- The white side cover round the base of a restaurant robot; it hides the chassis and takes knocks from feet and chairs.
- Datum: floor point between the drive wheels, x forward, y left.
- Below it a band ends at z = 57, rising to 81 at the nose. The base plan is 574 x 535 mm with 140 mm corners; the band's top edge lies 0.5 to 2.2 mm inside it.
- Chassis threads, M4: (212, ±190) at z = 144 and (-212, ±190) at z = 152.
- Two uprights pass inside, outer faces at y = ±248, x from -80 to 16 at z = 190.
- A charging panel of 150 x 80 mm shows at the rear, centred at z = 103.
- A separate deck closes the top. Its tail has a gate mark up to 0.5 mm proud and 10 mm wide.
- Wiped with detergent. 3,000 a year.

A closed ring with curved edges, 3,000 times a year, calls for injection moulding. PC-ABS takes knocks. The sides lean in 4 degrees, which also frees the part from the mould, and the wall is 3.8 mm measured level.

The hem follows the band with a 0.4 mm seam. The top edge rises into shoulders beside the uprights, where the inner ledge is notched to leave their outer faces 0.6 to 0.8 mm. Elsewhere the ledge runs 3 mm below the top edge, under the rim of the deck. A relief 12 mm wide and 0.6 mm deep clears the deck's gate mark.

Four lugs, 3.4 mm thick, reach in to the chassis threads. Their holes are 5.5 mm for M4, so a large moulding can shrink by a varying amount and still fit.

The charging panel's opening lies across the mould's draw and needs a slide, so its sides taper outward.

CAD program (build123d, mm):

```python
"""Shell."""

import math
from itertools import accumulate
from build123d import *

SIDES = (1, -1)  # left, right
FLOAT = {3: 4.3, 4: 5.5}  # holes of the large mouldings, whose flanged screws float by what the shrinkage scatters
WALL = 3  # thickness of the ledge, and its depth below the top edge
GATE_RELIEF = (12, 0.6)  # width and depth of the room for what is left of a neighbour's gate
PLAN = (287, 267.5, 137, 115, 140)
BAND_WIDEST = 50
SHELL_LEAN = 4
SEAM = 0.4
BAND_TOP = ((152, 57), (166, 75), (182, 81))  # x, z along the edge
SHELL_TOP = ((-287, 158), (-200, 160), (-124, 162), (-104, 168), (-83, 199), (17, 208), (50, 163), (67, 150), (100, 147), (233, 151), (287, 157))
SHELL_BEVEL = 5
SHELL_WALL, SHELL_LEDGE, LUG_T = 3.8, 4, 3.4
SHELL_STATIONS = (1.5, 4.5)
PANEL_SIZE = (150, 80)
PANEL_Z = 103
POST_OUT = 248


def tan(degrees):
    return math.tan(math.radians(degrees))


def both(points):
    """The points on the left, and their mirror images on the right."""
    return [(p[0], s * p[1], *p[2:]) for p in points for s in SIDES]


def contour(points, plane=Plane.XY):
    """A closed wire through (x, y) or (x, y, corner radius)."""
    edges, marks = [], []
    for before, here, after in zip([points[-1], *points], points, [*points[1:], points[0]]):
        p = Vector(*here[:2])
        if len(here) < 3 or not here[2]:
            marks.append((p, None, p))
            continue
        a, b = (Vector(*before[:2]) - p).normalized(), (Vector(*after[:2]) - p).normalized()
        half = math.acos(a.dot(b)) / 2
        reach = here[2] / math.tan(half)
        marks.append((p + a * reach, p + (a + b).normalized() * (here[2] / math.sin(half) - here[2]), p + b * reach))
    for (start, mid, end), following in zip(marks, [*marks[1:], marks[0]]):
        if mid is not None:
            edges.append(Edge.make_three_point_arc(start, mid, end))
        if (following[0] - end).length > 1e-6:
            edges.append(Edge.make_line(end, following[0]))
    return Wire(edges).transform_shape(plane.reverse_transform)


def oblong(x0, x1, y0, y1, r=0, z=0):
    return contour([(x0, y0, r), (x1, y0, r), (x1, y1, r), (x0, y1, r)], Plane.XY.offset(z))


def centred(size, r=0, z=0, less=0):
    """A rounded rectangle about the origin, set in all round by less."""
    x, y = size[0] / 2 - less, size[1] / 2 - less
    return oblong(-x, x, -y, y, r and r - less, z)


def ruled(*wires):
    return Solid.make_loft(wires, ruled=True)


def lies_at(edge, z):
    box = edge.bounding_box()
    return abs(box.min.Z - z) + abs(box.max.Z - z) < 1e-3


def eased(solid, radius, z):
    """The solid with its edges at height z rounded."""
    return solid.fillet(radius, [e for e in solid.edges() if lies_at(e, z)]) if radius else solid


def block(x0, x1, y0, y1, z0, z1, r=0, draft=0, edge=0, less=0):
    """A block with these sizes at z0, narrowing by draft toward z1, where its edge is rounded; less sets its sides in."""
    (y0, y1), step = sorted((y0, y1)), abs(z1 - z0) * tan(draft)
    return eased(ruled(*(oblong(x0 + k, x1 - k, y0 + k, y1 - k, r and r - k, z) for k, z in ((less, z0), (less + step, z1)))), edge, z1)


def rod(at, along, d, length, draft=0):
    """A round that starts at at with diameter d."""
    plane = Plane(at, z_dir=along)
    return Solid.make_cone(d / 2, d / 2 - length * tan(draft), length, plane) if draft else Solid.make_cylinder(d / 2, length, plane)


def posts(points, d, z0, z1, draft=0):
    """Upright rounds with diameter d at z0."""
    return [rod((*p[:2], z0), (0, 0, z1 - z0), d, abs(z1 - z0), draft) for p in points]


def cut(*shapes):
    add(list(shapes), mode=Mode.SUBTRACT)


def plan_point(s, plan=PLAN):
    """Place and outward angle on the left half of a plan: s runs from 0 at the nose over 3 at the side to 6 at the tail."""
    if s > 3:
        x, y, angle = plan_point(6 - s, plan)
        return -x, y, math.pi - angle
    a, b, cx, cy, r = plan
    front, side = (((n - c) ** 2 + other ** 2 - r * r) / (2 * (n - c - r)) for n, c, other in ((a, cx, cy), (b, cy, cx)))
    turns = (0, math.asin(cy / (front - r)), math.acos(cx / (side - r)), math.pi / 2)
    k = min(int(s), 2)
    (x, y, radius), angle = ((a - front, 0, front), (cx, cy, r), (0, b - side, side))[k], turns[k] + (s - k) * (turns[k + 1] - turns[k])
    return x + radius * math.cos(angle), y + radius * math.sin(angle), angle


STATIONS = [k + i / n for k, n in enumerate((6, 14, 18, 18, 9, 5)) for i in range(n)] + [6]


def height(rows, x, blend=9):
    """The height of an edge that runs through rows of (x, z), its corners blended."""
    def straight(v):
        v = min(max(v, rows[0][0]), rows[-1][0])
        (x0, z0), (x1, z1) = next(pair for pair in zip(rows, rows[1:]) if v <= pair[1][0])
        return z0 + (z1 - z0) * (v - x0) / (x1 - x0)
    return sum(straight(x + blend * k / 8) * (9 - abs(k)) for k in range(-8, 9)) / 81


def ring(where, plan=PLAN):
    """A closed curve round the base; where(x) gives its inset from the plan and its height."""
    spots = [plan_point(s) for s in STATIONS]
    run = [0, *accumulate(math.dist(a[:2], b[:2]) for a, b in zip(spots, spots[1:]))]
    left = []
    for s, spot in zip(STATIONS, spots):
        (x, y, angle), (inset, z) = plan_point(s, plan), where(spot[0])
        left.append(Vector(x - inset * math.cos(angle), y - inset * math.sin(angle), z))
    speeds = left[1].Y / run[1], left[-2].Y / (run[-1] - run[-2])
    return Wire([Edge.make_spline([Vector(p.X, s * p.Y, p.Z) for p in left], [(0, s * speeds[0], 0), (0, -s * speeds[1], 0)], parameters=run, scale=False) for s in SIDES])


def hoop(*rings):
    """The solid whose section runs from ring to ring and back to the first."""
    faces = [Face.make_surface_from_curves(a, b) for p, q in zip(rings, [*rings[1:], rings[0]]) for a, b in zip(*(w.edges().sort_by(Axis.Y) for w in (p, q)))]
    return Solid(Shell(faces)).fix()


def leaning(z):
    """How far the band and the shell have leaned in at height z."""
    return (z - BAND_WIDEST) * tan(SHELL_LEAN)


def band_top(x):
    return height(BAND_TOP, x)


def shell_top(x):
    return height(SHELL_TOP, x)


def shell_edge(inward, up):
    """A ring that follows the shell's top edge."""
    return ring(lambda x: (leaning(shell_top(x)) + inward, shell_top(x) + up))


def on_plan(s, inset):
    x, y, angle = plan_point(s)
    return round(x - inset * math.cos(angle)), round(y - inset * math.sin(angle))


SHELL_LUGS = [on_plan(s, 34) for s in SHELL_STATIONS]


def lug_seat(x):
    """The height of the underside of the shell's lug at x."""
    return round(shell_top(x * 1.11)) - 7


def lug_outline(at, radius, z, reach=28):
    """A tab with a round end about at, which runs out to the cover's wall."""
    x, y = abs(at[0]) - PLAN[2], abs(at[1]) - PLAN[3]
    way = Vector(math.copysign(max(x, 0), at[0]), math.copysign(y, at[1]))
    return contour([(-radius, -radius, radius - 1), (reach, -radius), (reach, radius), (-radius, radius, radius - 1)], Plane((*at, z), x_dir=way, z_dir=(0, 0, 1)))


def panel_window():
    return PANEL * ruled(centred(PANEL_SIZE, 10, -25, 0.1), centred(PANEL_SIZE, 10, 25, -1.3))


def post_notches():
    """Where the uprights pass the shell's shoulders."""
    return [block(-85, 19, s * 200, s * (POST_OUT + 0.4), 180, 230, 5, -1) for s in SIDES]


PANEL = Plane((-PLAN[0], 0, PANEL_Z), x_dir=(0, -1, 0), z_dir=(-1, 0, 0)).location

hem = lambda inward: ring(lambda x: (leaning(band_top(x)) + inward, band_top(x) + SEAM))
seat, (wide, deep), tail = SHELL_BEVEL + SEAM, GATE_RELIEF, shell_top(-PLAN[0])
with BuildPart() as shell:
    add(hoop(hem(0), shell_edge(0, -4), shell_edge(SHELL_BEVEL - 2, -0.8), shell_edge(SHELL_BEVEL, 0), shell_edge(seat - 0.2, -WALL), shell_edge(seat + SHELL_LEDGE, -WALL),
             shell_edge(seat + SHELL_LEDGE - 0.2, -2 * WALL), shell_edge(SHELL_WALL, -2 * WALL), hem(SHELL_WALL)))
    for at in both(SHELL_LUGS):
        z = lug_seat(at[0])
        add(ruled(lug_outline(at, 7, z, 23.5), lug_outline(at, 7.1, z + LUG_T, 23.6)))
    cut(*posts(both(SHELL_LUGS), FLOAT[4], 130, 170), *post_notches(), panel_window())
    x = leaning(tail) + seat - PLAN[0]
    cut(block(x - deep - 0.2, x + 2, -wide / 2, wide / 2, tail - WALL + 0.2, tail + 1, 1, -2))  # behind the deck's gate

result = shell.part
```
